Two of a racing quadcopter's four rotors turn clockwise, seen from above. Design their five-inch propeller. It breaks often, so it must be cheap to replace: 4,000 a year for new craft alone.

- It gives 8.3 N at 26,000 rpm for no more than 0.11 N m.
- It sits on a flat face 11 mm across and centres on a 5 mm stud.
- The stud's thread runs from 4.8 to 15.8 mm above that face. A lock nut 7 mm high, with a 10.8 mm flange, clamps the hub.
- The nearest shaft, with the same size of rotor, is 138 mm away.
- The shop's moulds open straight, without slides.

Polycarbonate is tough enough to bend in a knock and moulds in one shot. Three blades reach 63.3 mm from the axis, which leaves 11.6 mm to the neighbouring disc.

A blade of about 0.95 g, centred 27 mm out, pulls with some 190 N at 26,000 rpm. The roots therefore grow to about 5 mm thick and blend into the hub with a 2.5 mm radius. I estimate 40 MPa there, to be proved by a spin test. Toward the tip the blade thins to 1.1 mm, still thick enough to fill.

The hub is 13.4 mm across and 8 mm high, so the nut finds thread and the stud passes right through it. Solid, its wall would be over 4 mm thick and would sink. Six 2 mm cores from below leave about 1 mm of wall on either side. The hub's flank curves in both ways from its waist, so it leaves both mould halves. The 5.1 mm bore widens slightly upward for the same reason.

The model, in build123d:

```python
"""Propeller CW."""

import functools
from build123d import *

HUB_D, HUB_H, PROP_BORE, BLADES = 13.4, 8, 5.1, 3
HUB_CORES, HUB_CORE_D, HUB_CORE_H = 6, 2, 6.5
BLADE = ((4, 4.6, 6, -3.6, 3.3, 5.4), (7.5, 5.1, 6.7, -3.2, 3.5, 4.8), (11, 6, 7.7, -2.6, 3.8, 4), (16, 7.2, 9.2, -2.3, 4.6, 2.8),
         (23, 8.8, 10.9, -3.2, 5.6, 1.6), (30, 9.4, 12.6, -4, 6.8, 1.2), (37, 9, 14.1, -4.3, 8.4, 1.1), (44, 7.9, 14.5, -3.3, 9.8, 1.1),
         (51, 6.5, 14.1, -2.3, 10.6, 1.1), (56, 4.9, 13.5, -1.8, 11.1, 1.1), (60, 3.3, 13.3, -1.8, 11.7, 1.1), (63.3, 0.3, 14.2, -1.7, 13.9, 1.1))
LEADING_EDGE, TRAILING_EDGE, CAMBER, ROOT_BLEND = 0.5, 0.8, 0.035, 2.5
UP = (Align.CENTER, Align.CENTER, Align.MIN)


def turn_profile(*points):
    """The half section (radius, height) of a round piece, ready to revolve."""
    return Face(Wire.make_polygon([(r, 0, z) for r, z in points]))


CHORD_STEPS = (0, 0.06, 0.16, 0.3, 0.5, 0.75, 1)
FULLNESS = (0, 0.6, 0.9, 1, 0.95, 0.7, 0)


def even_rows(rows, count):
    """Rows at even steps of their first value, on smooth curves through the given ones."""
    rates = [[(v - u) / (b[0] - a[0]) for u, v in zip(a, b)] for a, b in zip(rows, rows[1:])]
    slopes = [rates[0], *([(p + q) / 2 for p, q in zip(a, b)] for a, b in zip(rates, rates[1:])), rates[-1]]
    even = []
    for i in range(count):
        x = rows[0][0] + (rows[-1][0] - rows[0][0]) * i / (count - 1)
        k = sum(row[0] < x for row in rows[1:-1])
        h = rows[k + 1][0] - rows[k][0]
        t = (x - rows[k][0]) / h
        even.append([a + t * t * (3 - 2 * t) * (b - a) + h * t * (1 - t) * ((1 - t) * p - t * q) for a, b, p, q in zip(rows[k], rows[k + 1], slopes[k], slopes[k + 1])])
    return even


BLADE_ROWS = even_rows(BLADE, 21)


def blade_line(row, face):
    """Points of a section from the leading to the trailing edge: face 1 is its back, -1 its underside, 0 its camber line."""
    radius, y0, z0, y1, z1, thick = row
    edges = [LEADING_EDGE + (TRAILING_EDGE - LEADING_EDGE) * t for t in CHORD_STEPS]
    return [(radius, y0 + (y1 - y0) * t, z0 + (z1 - z0) * t + 4 * CAMBER * (y0 - y1) * t * (1 - t) + face * (edge + (thick - edge) * full) / 2) for t, edge, full in zip(CHORD_STEPS, edges, FULLNESS)]


def blade_section(row):
    back, under = blade_line(row, 1), blade_line(row, -1)
    curve = lambda points: Edge.make_spline(points, parameters=list(CHORD_STEPS))
    return Wire([curve(back), Edge.make_line(back[-1], under[-1]), curve(under), Edge.make_line(under[0], back[0])])


def hub_cores():
    pin = Solid.make_cone(HUB_CORE_D / 2, HUB_CORE_D / 2 - 0.1, HUB_CORE_H)
    return [place * pin for place in PolarLocations((HUB_D + PROP_BORE) / 4, HUB_CORES, 180 / HUB_CORES).local_locations]


@functools.cache
def make_propeller_ccw():
    blade = Solid.make_loft([blade_section(row) for row in BLADE_ROWS])
    hub, spare = HUB_D / 2, 5  # the hub is built longer, blended and then faced to its height
    with BuildPart() as propeller:
        with BuildSketch(Plane.XZ):
            with BuildLine():
                flank = ThreePointArc((0.5 - hub, -spare), (-hub, HUB_H / 2), (0.5 - hub, HUB_H + spare))  # drafted both ways from its waist
                Polyline(flank @ 1, (0, HUB_H + spare), (0, -spare), flank @ 0)
            make_face()
        revolve(axis=Axis.Z)
        with PolarLocations(0, BLADES):
            add(blade)
        fillet([edge for edge in propeller.edges(Select.NEW) if edge.geom_type == GeomType.BSPLINE], ROOT_BLEND)
        revolve(turn_profile((0, HUB_H), (hub, HUB_H), (hub + 2.5 * spare, HUB_H + spare), (0, HUB_H + spare)), Axis.Z, mode=Mode.SUBTRACT)
        split(bisect_by=Plane.XY)
        Cone(PROP_BORE / 2, PROP_BORE / 2 + 0.08, HUB_H, align=UP, mode=Mode.SUBTRACT)  # on the M5 stud
        add(hub_cores(), mode=Mode.SUBTRACT)
    return propeller.part


with BuildPart() as propeller:
    add(make_propeller_ccw())
    mirror(about=Plane.XZ, mode=Mode.REPLACE)

result = propeller.part
```
